- Seals the gap between a mower's fixed tub and the motor cup that moves up and down in it.
- Datum: spindle axis, top of the tub's collar.
- Top end: the collar has a 106 bore; its top is a ridge of 106.6 to 109.6 diameter, and falls away outside. A clamp ring of 113 diameter leaves 1.7 mm above the ridge.
- Bottom end: the cup's foot, a ring of 64 to 66 diameter, leaves 1.2 mm over a flat plate. The plate is 46.8 below the datum, and moves 20 further down and 21 up.
- A fixed guide tube, 74.3 outside, hangs inside it to 24 below the datum. Its bore is greased.
- The deck sinks by its own weight of about 10 N, so the seal may hold back no more than 2 N.
- Mud, grass juice, hose jets, frost.
- 20,000 a year.

With 41 mm of travel in a 47 mm gap, only deep folds will do. Four folds run between 39.5 and 50.5 mm inside radius. That leaves about 2 mm to the guide tube and nearly as much to the collar's bore. Their nine flanks add up to some 105 mm, so at the full 67 mm they are still unfolding, not stretching.

The wall is 0.8 mm, thin enough that I expect about 1.6 N of pull at the lowest position; that needs a test. EPDM stands frost, water and sunlight, and is compression moulded round a core from which the part is blown off. Mineral grease swells it, so the guide tube must be greased with silicone grease.

Both ends seal by squeeze: a 2 mm flange in the 1.7 gap, and a 1.5 mm lip in the 1.2 gap. A bead on the lip hooks up inside the cup's foot, so the pull of the folds can't draw it out.

The part in build123d (millimetres):

```python
"""Bellows. Its flange is clamped on the tub's collar, and its beaded lip between the cup's foot and the plate.

The origin lies on the spindle axis at the lip's underside, with z up; the flange's underside, which lies on the collar, is at z = 46.8.
"""

from build123d import *

SIDES = (-1, 1)  # lower, upper edge of a fold's tip
CUT_Z = 40
CUP_Z = 24
CUP_D = 67.5
CUP_WALL = 2.5
DOME_R = 53
DOME_Z = 112.5
BELLOWS_R, BELLOWS_FOLDS, BELLOWS_T = (39.5, 50.5), 4, 0.8  # 60 Shore A: expected to hold back about 1.6 N of the deck's 10 N at the lowest cut, still to be tested
BELLOWS_LIP, BELLOWS_FLANGE, BELLOWS_SQUEEZE = 1.5, 2, 0.3


def mitre(before, here, after):
    """Where a corner goes when both its sides move one unit to their right."""
    a, b = ((q - p).normalized().cross(Vector(0, 0, 1)) for p, q in ((before, here), (here, after)))
    return (a + b) / (1 + a.dot(b))


def sunk(line, depth):
    """An open line of points in a plane, moved to its right."""
    p = [Vector(*q) for q in line]
    p = [p[0] * 2 - p[1], *p, p[-1] * 2 - p[-2]]
    return [tuple(b + mitre(a, b, c) * depth)[:2] for a, b, c in zip(p, p[1:], p[2:])]


BELLOWS_Z = CUT_Z + CUP_Z - BELLOWS_SQUEEZE / 2

(inner, outer), t, top, bead = BELLOWS_R, BELLOWS_T, DOME_Z + BELLOWS_SQUEEZE / 2 - BELLOWS_Z, CUP_D / 2 - CUP_WALL - 0.2
flange, pilot_r = top - BELLOWS_FLANGE, DOME_R - 0.3
rise = (flange - 1.5 - t) / (2 * BELLOWS_FOLDS + 1)
tips = [(r, t + k * rise + s * width / 2) for k in range(1, 2 * BELLOWS_FOLDS + 1) for r, width in [(outer, 0.9) if k % 2 else (inner, 2.2)] for s in SIDES]
inside = [(CUP_D / 2 + 1.5, t), (inner - 1, t), *tips, (outer, flange - 1.5), (outer, top)]
outside = sunk(inside, t)[1:-1]
with BuildPart() as sleeve:
    with BuildSketch(Plane.XZ):
        Polygon((bead - 1.8, 0), *outside, (pilot_r, flange - 1.2), (pilot_r, flange), (DOME_R + 3.5, flange), (DOME_R + 3.5, top), *inside[::-1],
                (CUP_D / 2 + 0.5, BELLOWS_LIP), (bead, BELLOWS_LIP), (bead - 0.3, 2 * BELLOWS_LIP), (bead - 1.8, 2 * BELLOWS_LIP), align=None)
    revolve()

result = sleeve.part
```
